Under the base board of a small indoor robot, this part carries the right wheel's motor, gear shafts and axle; 25 are needed a year. Take the axle line at the part's outer face as datum, with y to the rear and z up: the board's underside lies at z = 7, the axle's 4 mm stub at (0, 0), two 2 mm gear-shaft stubs at (−13.92, −1.46) and (−23.42, −1.46), and the motor at (−32.81, −0.01). The motor is 13 mm across, with a 5.5 mm spigot, M1.6 threads 5 mm above and below its centre, and an 8 mm shaft of which 5 mm must stand outside the outer face. A screw head 6 mm across and 0.8 high hangs from the board at y = −26, centred 1.5 mm outboard. The wheel pushes up with 20 N, 12 mm outboard, and the gear centres must hold in damp air.

The gear centres decide the material. Acetal takes up little water, while nylon would swell and shift them; milling puts every shaft bore in from one face.

The body is 8 mm thick where axle and pins are pressed in. Under 20 N the axle bore sees about 6 × 20 × 16 / (4 × 8²) + 20 / (4 × 8) = 8 MPa, which acetal carries easily. At the motor it steps down to 3 mm, which leaves 5 mm of the 8 mm shaft outside. The step stands 0.2 mm clear of the motor's barrel.

The height is 14 mm, centred on the axle, so the top meets the board. Two 3.2 mm screw holes run through it, one midway between the gear pins and one behind the axle. Two 1.95 mm holes, 5 deep, take 2 mm grooved pins that locate the frame. A 1.2 mm deep relief in the top clears the 0.8 mm screw head.

CAD program (FreeCAD, mm):

```python
"""Right gear frame. The origin is where the axle leaves the outer face."""

import math
import FreeCAD as App
import Part
from FreeCAD import Vector

BASE_Z = 21
POST_FRONT = -26
HEAD_RELIEF_W, HEAD_RELIEF_H = 7, 1.2  # room in the top for the screw head that hangs from the board
M3_CLEAR = 3.2
MODULE = 0.5
PINION_TEETH, CLUSTER_TEETH, FINAL_TEETH = 10, 28, 46
CLUSTER_CENTRES = MODULE * (PINION_TEETH + CLUSTER_TEETH) / 2
FINAL_CENTRES = MODULE * (PINION_TEETH + FINAL_TEETH) / 2
FINAL_DIP, MOTOR_RISE = 6, 8.8  # slopes of the lines of centres: axle to second cluster, first cluster to motor
PLAY = 0.1
LEAD_IN = 0.3
PIN_D = 2
WHEEL_R = 14
AXLE_STUB_D = 4
FRAME_T = 8
FRAME_NOSE_T = 3
FRAME_FRONT, FRAME_STEP, FRAME_REAR = -37.5, -26.1, 14
FRAME_H = 2 * (BASE_Z - WHEEL_R)
FRAME_SCREWS, FRAME_DOWELS = (-18.7, 5.5), (-9.5, 10.5)
FRAME_DOWEL_DEPTH = 5
DOWEL_HOLE = 1.95
MOTOR_BOSS_D = 5.5
MOTOR_SCREW_PITCH = 10
MOTOR_SCREW_CLEAR = 1.8


def toward(length, angle):
    return Vector(0, length * math.cos(math.radians(angle)), length * math.sin(math.radians(angle)))


SECOND_AT = toward(FINAL_CENTRES, 180 + FINAL_DIP)
FIRST_AT = SECOND_AT + toward(CLUSTER_CENTRES, 180)
MOTOR_AT = FIRST_AT + toward(CLUSTER_CENTRES, 180 - MOTOR_RISE)
AXLE_AT = Vector(0, 0, 0)


def round_edges(shape, d):
    return [edge for edge in shape.Edges
            if isinstance(edge.Curve, Part.Circle) and abs(edge.Curve.Radius - d / 2) < 1e-3 and edge.isClosed()]


MOTOR_SCREWS = [MOTOR_AT + Vector(0, 0, z) for z in (-MOTOR_SCREW_PITCH / 2, MOTOR_SCREW_PITCH / 2)]
FRAME_SEATS = [(AXLE_AT, AXLE_STUB_D), (SECOND_AT, PIN_D), (FIRST_AT, PIN_D)]

nose, body = [
    Part.makeBox(thick, FRAME_REAR - front, FRAME_H, Vector(-thick, front, -FRAME_H / 2))
    for front, thick in ((FRAME_FRONT, FRAME_NOSE_T), (FRAME_STEP, FRAME_T))
]
frame = nose.fuse(body).removeSplitter()

for centre, d in FRAME_SEATS + [(MOTOR_AT, MOTOR_BOSS_D)] + [(screw, MOTOR_SCREW_CLEAR) for screw in MOTOR_SCREWS]:
    frame = frame.cut(Part.makeCylinder(d / 2, FRAME_T, centre, Vector(-1, 0, 0)))

mouths = [edge for edge in round_edges(frame, AXLE_STUB_D) + round_edges(frame, PIN_D) if abs(edge.Curve.Center.x) < PLAY]
frame = frame.makeChamfer(
    LEAD_IN, mouths + [edge for edge in round_edges(frame, MOTOR_BOSS_D) if edge.Curve.Center.x < -PLAY])

for row, d, depth in ((FRAME_SCREWS, M3_CLEAR, FRAME_H), (FRAME_DOWELS, DOWEL_HOLE, FRAME_DOWEL_DEPTH)):
    for y in row:
        frame = frame.cut(Part.makeCylinder(d / 2, depth, Vector(-FRAME_T / 2, y, FRAME_H / 2 - depth)))

frame = frame.cut(Part.makeBox(
    FRAME_T, HEAD_RELIEF_W, HEAD_RELIEF_H,
    Vector(-FRAME_T, POST_FRONT - HEAD_RELIEF_W / 2, FRAME_H / 2 - HEAD_RELIEF_H)))

result = frame
Part.show(result)
```
